Users of our microscope need to put a colour filter into the lamp's beam and take it out again with two fingers. Please design the holder.

It slides into a level slot in the lamp arm, 40.1 mm wide and 10 mm deep, closed above by the lamp. The slot's inner end is a half circle of 20.05 mm radius about the beam's axis. Its open end is at the arm's front, 40 mm from that axis. The filter is a glass disc, 32 mm across and 2 mm thick, and must sit on the axis with at least 28 mm clear.

A sprung 2.5 mm ball stands about 0.5 mm out of the slot's right wall, 10 mm in front of the axis and 5 mm above the floor. It presses with 2 to 5 N and should hold the holder at its inner end. Bare hands and ethanol touch the holder. 400 a year.

A flat tongue fills the slot: 40 mm wide, so 0.1 mm of play, and 9.7 mm thick, so it can't bind under the lamp. Its inner end has a 20 mm radius and seats in the slot's half circle, which puts the filter on the beam's axis with no separate stop.

The tongue runs 60 mm forward from the axis. That leaves 20 mm outside the arm for finger and thumb, with 7 mm corner radii.

The glass lies in a 32.2 mm recess, 3 mm deep, so its face is 1 mm below the top and safe from rubbing. The 1.6 mm ledge under it leaves 29 mm clear. A drop of cement holds it.

In the right edge, 10 mm ahead of the axis and 5 mm up, a 90° dimple 1 mm deep takes the ball. The piece is milled from 6061 plate, tumbled to take off sharp edges, and anodised black against stray light.

CAD program (OpenSCAD, mm):

```openscad
// Filter holder.

$fn = 96;

FILTER_W = 40;
FILTER_T = 10;
FILTER_REACH = 60;
FILTER_D = 32;
GLASS_SEAT = 3;
DIMPLE = 1;
FILTER_CLICK = -10;

CORNER_R = 7;
eps = 0.01;

module outline() {
    r = FILTER_W / 2;
    hull() {
        circle(r);
        for (side = [-1, 1])
            translate([side * (r - CORNER_R), CORNER_R - FILTER_REACH])
                circle(CORNER_R);
    }
}

module holder() {
    height = FILTER_T - 0.3;
    difference() {
        linear_extrude(height) outline();

        // light path and glass seat
        translate([0, 0, -eps])
            cylinder(r = FILTER_D / 2 - 1.5, h = height + 2 * eps);
        translate([0, 0, height - GLASS_SEAT])
            cylinder(r = FILTER_D / 2 + 0.1, h = GLASS_SEAT + eps);

        // click dimple
        translate([FILTER_W / 2 + eps, FILTER_CLICK, FILTER_T / 2])
            rotate([0, -90, 0])
                cylinder(r1 = DIMPLE + eps, r2 = 0, h = DIMPLE + eps);
    }
}

holder();
```
